- 3,000 a year: a see-through cover for a 150 V gel tank. It carries both supply connectors, so lifting it cuts the current.
- Datum: centre of the tank's rim plane, z up; mm.
- Tank: flanges 263 × 124, Ø27 lobes at (±120.5, ±55.5); basin 132 wide, side walls lowered to z −4; buffer at z −9; gel tray up to z −0.5 and y ±66.5.
- Connectors at (120.5, 55.5) and (−120.5, −55.5): M12 neck 7 long, Ø23.5 flange above, 3.5 nut below. Mating plugs reach z 14.5 and part after 12 of lift; until then no 12 mm finger may get in.
- Thumb posts, Ø9 × 9.5 high, at (120.5, 34.5) and (−120.5, −29), must stand proud. Flange holes, Ø5.2, at (120.5, 26.4) and (−120.5, −37.1).
- Turned half round, it must make no contact.
- Pull: up to 20 N. Vent 1.5 mL/min of hydrogen.

I mould the lid in clear polycarbonate, 3 mm thick: tough enough for daily pulls of 20 N, and thin enough for the M12 neck to take its nut.

The skirt hangs 8 mm below the rim. After 12 mm of lift it leaves 8 mm over the lowered side walls, too little for a finger. Round the two terminals it drops to 16 mm, so it still overlaps the rim when the plugs part.

The posts pass through Ø10 holes and stand 6.5 mm proud. Two Ø4.2 pegs, 12 mm long, drop into the flange holes. On a reversed lid they land on the posts instead and hold it 21.5 mm up. Level, that keeps the sockets 9.5 mm off the plugs; rocking takes some of this, so it must be tried.

Three slots let gas out. Each is 13.5 mm wide in the upper half of the wall and 4.5 mm in the lower, and both steps draw without slides.

The part in CadQuery (millimetres):

```python
"""Lid. Heights count from the bench: the brief's datum, the centre of the rim plane, is at (0, 0, RIM_Z)."""

import math

import cadquery as cq

WALL = 3
DRAFT = 1.5
CHAMFER = 0.5
RIM_Z = 51
INNER_R = 1.5
POLE_X, POLE_Y = 120.5, 55.5
POST_D = 9
POSTS = [(POLE_X, 34.5), (-POLE_X, -29)]  # unequal, so that the lid fits one way only
PEG_D, PEG_H, PEG_OFFSET = 4.2, 12, 8.1  # they stand a reversed lid on the posts, off the plugs even when it rocks
PEGS = [(x, y - PEG_OFFSET) for x, y in POSTS]
LID_L, LID_W, LOBE_R, LID_EDGE_R, LID_COVE_R, PLAY = 274, 141, 21.5, 2.5, 1, 0.5
LID_Z, SKIRT_Z, GUARD_Z = RIM_Z + WALL, 43, 35
GUARD_X, GUARD_Y, GUARD_RAMP, GUARD_R = 83, 25, 55, 20
SLOT_L, SLOT_W, SLOT_PITCH = 168, 13.5, 35
VENT_W = 4.5  # the slots' lower half; it stops a tapered test finger 7 above the fill line
NECK_D = 12
NECK_PLAY = 0.25
POLES = [(POLE_X, POLE_Y), (-POLE_X, -POLE_Y)]


def level(z):
    return cq.Workplane("XY", origin=(0, 0, z))


def lid_outline(inset, z):
    """A rectangle with a round lobe at each corner, blended into the sides."""
    x, y = LID_L / 2 - inset, LID_W / 2 - inset
    lobe_r, blend_r = LOBE_R - inset, INNER_R + inset
    reach = lobe_r + blend_r
    # Centres of the two blends, from the centre of the lobe
    side_x = x + blend_r - POLE_X
    side_y = -math.sqrt(reach**2 - side_x**2)
    top_y = y + blend_r - POLE_Y
    top_x = -math.sqrt(reach**2 - top_y**2)
    k = lobe_r / reach
    corner = [
        (x, POLE_Y + side_y),
        (POLE_X + k * side_x, POLE_Y + k * side_y),
        (POLE_X + k * top_x, POLE_Y + k * top_y),
        (POLE_X + top_x, y),
    ]
    corners = [
        corner,
        [(-px, py) for px, py in reversed(corner)],
        [(-px, -py) for px, py in corner],
        [(px, -py) for px, py in reversed(corner)],
    ]
    outline = level(z).moveTo(*corners[-1][-1])
    for first, *others in corners:
        outline = outline.lineTo(*first)
        for point in others:
            outline = outline.tangentArcPoint(point, relative=False)
    return outline.close().val()


def lid_form(inset, edge_r):
    """The lobed outside of the lid, or its inside at an inset of one wall."""
    top_z = LID_Z - inset
    top_inset = inset + (top_z - GUARD_Z) * math.tan(math.radians(DRAFT))
    form = cq.Solid.makeLoft([lid_outline(inset, GUARD_Z), lid_outline(top_inset, top_z)], True)
    return cq.Workplane(obj=form).faces(">Z").edges().fillet(edge_r)


def above_hem():
    """All that lies above the skirt's lower edge, which drops round both terminals as a guard."""
    guard = (
        level(SKIRT_Z)
        .moveTo(GUARD_X, GUARD_Y)
        .rect(LID_W, LID_W, centered=False)
        .extrude(GUARD_Z - SKIRT_Z, taper=GUARD_RAMP)
        .faces("<Z")
        .edges()
        .fillet(GUARD_R)
    )
    return (
        level(SKIRT_Z)
        .box(2 * LID_L, 2 * LID_L, LID_Z, centered=(True, True, False))
        .union(guard)
        .union(guard.rotate((0, 0, 0), (0, 0, 1), 180))
    )


outside, inside, hem = lid_form(0, LID_EDGE_R), lid_form(WALL, LID_COVE_R), above_hem()
lid = outside.cut(inside).intersect(hem)

# Stepped vent slots
for width, depth in ((SLOT_W, WALL / 2), (VENT_W, WALL)):
    lid = (
        lid.copyWorkplane(level(LID_Z))
        .rarray(SLOT_PITCH, SLOT_PITCH, 1, 3)
        .slot2D(SLOT_L - SLOT_W + width, width)
        .cutBlind(-depth, taper=DRAFT)
    )

# Holes for connectors and posts
lid = (
    lid.copyWorkplane(level(LID_Z))
    .pushPoints(POLES)
    .circle((NECK_D + NECK_PLAY) / 2)
    .pushPoints(POSTS)
    .circle(POST_D / 2 + PLAY)
    .cutBlind(-WALL)
)

# Polarity pegs
pegs = (
    level(RIM_Z)
    .pushPoints(PEGS)
    .circle(PEG_D / 2)
    .extrude(-PEG_H, taper=DRAFT)
    .faces("<Z")
    .edges()
    .chamfer(CHAMFER)
)

result = lid.union(pegs)
```
